- Stops a 25 mm pivot pin from turning or sliding out of a grapple's fork.
- Datum: pin axis, and the fork's flat outer face, which it lies on.
- The pin offers a spigot of 17.8 mm diameter, 9 mm long, ending in a shoulder level with that face.
- A tapped M8 hole lies in the face, 42 mm from the pin axis. Its washer is 13 mm across.
- The pin carries up to 52 kN while a greased bush turns on it. With friction at 0.15, that drags it round with about 97 N m.
- Mud and knocks from scrap.
- 15 per grapple, or 900 a year.

The drag of 97 N m at 42 mm puts 2.3 kN on the M8 screw. In 6.35 mm plate the screw presses the hole's edge with 2,300/(8 × 6.35) = 45 MPa, so plain S355 is ample, and it welds.

The outline is a teardrop: radius 21 round the pin, radius 13 round the screw, and straight tangents between. The wide end overlaps the pin's 25 mm hole by 8.5 mm all round, so the pin can't be drawn through the fork. The narrow end gives the 13 mm washer a full seat.

An 18 mm hole fits over the spigot, which stands 2.6 mm proud for the weld. A 9 mm hole gives the screw some freedom. At 900 a year a laser cuts outline and both holes in one go, with no die.

The model, in FreeCAD:

```python
"""Keeper."""

import FreeCAD as App
import Part
from FreeCAD import Vector
from math import acos, cos, degrees, radians, sin

T6 = 6.35
CLEARANCE = {5: 5.5, 6: 6.6, 8: 9, 10: 11}
KEEPER_R, KEEPER_TAIL_R, KEEPER_REACH, KEEPER_HOLE = 21, 13, 42, 18


def polar(radius, angle):
    return Vector(radius * cos(radians(angle)), radius * sin(radians(angle)), 0)


lean = degrees(acos((KEEPER_R - KEEPER_TAIL_R) / KEEPER_REACH))
tail = Vector(KEEPER_REACH, 0, 0)
outline = Part.Wire([
    Part.Arc(polar(KEEPER_R, lean), polar(KEEPER_R, 180), polar(KEEPER_R, -lean)).toShape(),
    Part.LineSegment(polar(KEEPER_R, -lean), tail + polar(KEEPER_TAIL_R, -lean)).toShape(),
    Part.Arc(
        tail + polar(KEEPER_TAIL_R, -lean),
        tail + polar(KEEPER_TAIL_R, 0),
        tail + polar(KEEPER_TAIL_R, lean),
    ).toShape(),
    Part.LineSegment(tail + polar(KEEPER_TAIL_R, lean), polar(KEEPER_R, lean)).toShape(),
])
keeper = Part.Face(outline).extrude(Vector(0, 0, T6))
keeper = keeper.cut(Part.makeCylinder(KEEPER_HOLE / 2, T6))
keeper = keeper.cut(Part.makeCylinder(CLEARANCE[8] / 2, T6, tail))

result = keeper
Part.show(result)
```
